Two 25 × 47 × 12 ball bearings carry a bevel pinion's shaft in a robot wrist, with 48 mm between their facing sides. A part is needed that keeps their inner rings apart while a lock nut clamps the stack against a shoulder, with up to 10 kN. The shaft is 25.01 mm across there. The inner rings are about 32 mm outside, and a separate sleeve of 41 mm bore holds the outer rings apart by the same 48 mm. The shaft turns at up to 4,400 rpm. One goes into each of 800 robots a year.

What counts is the length: if this ring is shorter than the sleeve round the outer rings, the nut loads the balls sideways. So it is a plain turned ring of C45, 48 mm long, with both ends square and no other features to disturb them. Turning alone does not secure the match: at ±0.1 mm on each, this ring can come out 0.2 mm shorter than the sleeve, and the nut then presses through the balls. So ring and sleeve are turned 0.2 mm long and their ends ground together, as a pair, to 48 mm and within 0.01 mm of each other. The sleeve's designer is asked for the same 0.2 mm, and the two stay together until they are fitted. The model below gives the ground length.

The bore is 25.2 mm, which slips over the ground shaft with about 0.1 mm all round; the bearings do the centring. The outside is 30 mm, so its ends press only on the inner rings and stay clear of the seals, and 5.5 mm remains to the outer sleeve. The section is π/4 × (30² − 25.2²) = 208 mm², so 10 kN gives 48 MPa and shortens the ring by 0.01 mm. With the 0.01 mm that grinding may leave, that makes 0.02 mm, which the bearings' own play takes up.

The part in CadQuery (millimetres):

```python
"""Inner spacer."""

import cadquery as cq

BALL_BEARING = {"6000": (10, 26, 8), "6001": (12, 28, 8), "6005": (25, 47, 12), "6702": (15, 21, 4), "6706": (30, 37, 4),
                "6801": (12, 21, 5), "6805": (25, 37, 7), "6813": (65, 85, 10), "6818": (90, 115, 13), "duplex": (20, 37, 18)}

CARTRIDGE_X = (-160, -88)
SPACER_LENGTH = CARTRIDGE_X[1] - CARTRIDGE_X[0] - 2 * BALL_BEARING["6005"][2]      # as ground in a pair with the outer sleeve, within 0.01 of it; turned 0.2 longer

result = cq.Workplane("XY").circle(15).circle(12.6).extrude(SPACER_LENGTH)
```
